Inside a mopping robot's water box, a soft hose passes from the dry pump room through a wall into the tank. The wall must stay watertight round it.

- Hose: 3 mm outside diameter, silicone, crossing the wall at a right angle.
- Wall: about 1.6 mm thick, with a rectangular opening 7.4 mm wide and 6.8 mm high, the hose in its middle. The tank's ceiling is only 0.2 mm above the opening, the pump room's 0.7 mm.
- The opening is a notch in the box's upper half. The lower half's straight edge closes it when the halves are joined for good, so the seal goes in before that and is never reached again.
- Pressure: at most 0.4 kPa of water, with sloshing.
- Tap water with a little cleaner, at room temperature.
- One per robot, 100,000 a year.

The two halves of the box close on the seal like a clamp, so it can be a plain block that is slightly too large. Its waist is 8.1 x 7.5 mm in an opening of 7.4 x 6.8 mm. That squeezes it by 0.35 mm on every side, about 9%, ample against 0.4 kPa.

Silicone suits a seal that nobody can replace: it takes little permanent set and bears water and cleaner. It is pressed in a mould.

Two flanges below are 2 mm apart to straddle the lower half's edge, so that the grommet can't slip out while the upper half comes down. There is no such pair above: it would stand 0.6 mm above the waist, and the tank's ceiling leaves 0.2 mm, so the flange on that side would be 0.4 mm too high.

The sides have no flanges; they stay straight to slide into the notch. But the block is 0.7 mm wider than the notch. The notch could catch square top corners and fold rubber into the joint, and a square foot would stand out 0.35 mm on each side, just where the halves close. So all four corners have a 0.5 mm chamfer along the block's whole length, and the lower ones run on down the flanges. Top and foot are 7.1 mm wide and clear the notch's sides, which still leaves enough rubber to fill the notch's own corners.

The hole is 2.9 mm across and grips the 3 mm hose lightly until the box is closed. Then the squeeze reaches the hose too, as rubber gives way but keeps its volume: the hose's 2 mm bore narrows to about 1.4 mm. That is still ample for the mop's 4 ml a minute.

The part in build123d (millimetres):

```python
"""Hose grommet. Seals the hose where it enters the tank, squeezed by the box's top. Here y is the height, and z runs along the hose."""

import math
from build123d import *

HOSE_D = 3
GROMMET_SEAT = (7.4, 6.8)


def both(half):
    """A symmetric outline from its right half."""
    return [*half, *[(-p[0], *p[1:]) for p in reversed(half)]]


def outline(corners, grow=0):
    """A face through corners (x, y) or (x, y, radius), with its sides moved outward by grow."""
    if sum(a[0] * b[1] - b[0] * a[1] for a, b in zip(corners, corners[1:] + corners[:1])) < 0:
        corners = corners[::-1]
    spots, bends = [Vector(c[0], c[1]) for c in corners], []
    for k, corner in enumerate(corners):
        come, go = (spots[k] - spots[k - 1]).normalized(), (spots[(k + 1) % len(spots)] - spots[k]).normalized()
        turn = math.atan2(come.cross(go).Z, come.dot(go))
        out = Vector(come.Y + go.Y, -come.X - go.X).normalized()
        tip = spots[k] + out * grow / math.cos(turn / 2)
        r = corner[2] + grow * math.copysign(1, turn) if len(corner) > 2 and corner[2] else 0
        reach = r * abs(math.tan(turn / 2))
        bends.append([tip - come * reach, tip - out * math.copysign(r / math.cos(turn / 2) - r, turn), tip + go * reach] if r > 0.1 else [tip])
    edges = []
    for bend, after in zip(bends, bends[1:] + bends[:1]):
        if len(bend) == 3:
            edges.append(Edge.make_three_point_arc(*bend))
        if (after[0] - bend[-1]).length > 1e-6:
            edges.append(Edge.make_line(bend[-1], after[0]))
    return Face(Wire(edges))


def sideways(profile, x0, x1):
    """A profile of (y, z) corners extruded along x."""
    return Solid.extrude(Plane.YZ.offset(x0) * outline(profile), (x1 - x0, 0, 0))


wide, high = [side / 2 + 0.35 for side in GROMMET_SEAT]
with BuildPart() as grommet:
    block = both([(wide - 0.5, high), (wide, high - 0.5), (wide, 0.5 - high), (wide - 1.1, -high - 0.6)])  # chamfers of 0.5 keep rubber out of the joint; the lower ones run on down the flanges
    add(Solid.extrude(Plane.XY.offset(-1.7) * outline(block), (0, 0, 3.4)))
    add(sideways([(-high, -0.95), (-high, 0.95), (-high - 1.2, 1.05), (-high - 1.2, -1.05)], -wide, wide), mode=Mode.SUBTRACT)  # leaves two flanges that straddle the lower half's edge
    Hole(HOSE_D / 2 - 0.05, HOSE_D)

result = grommet.part
```
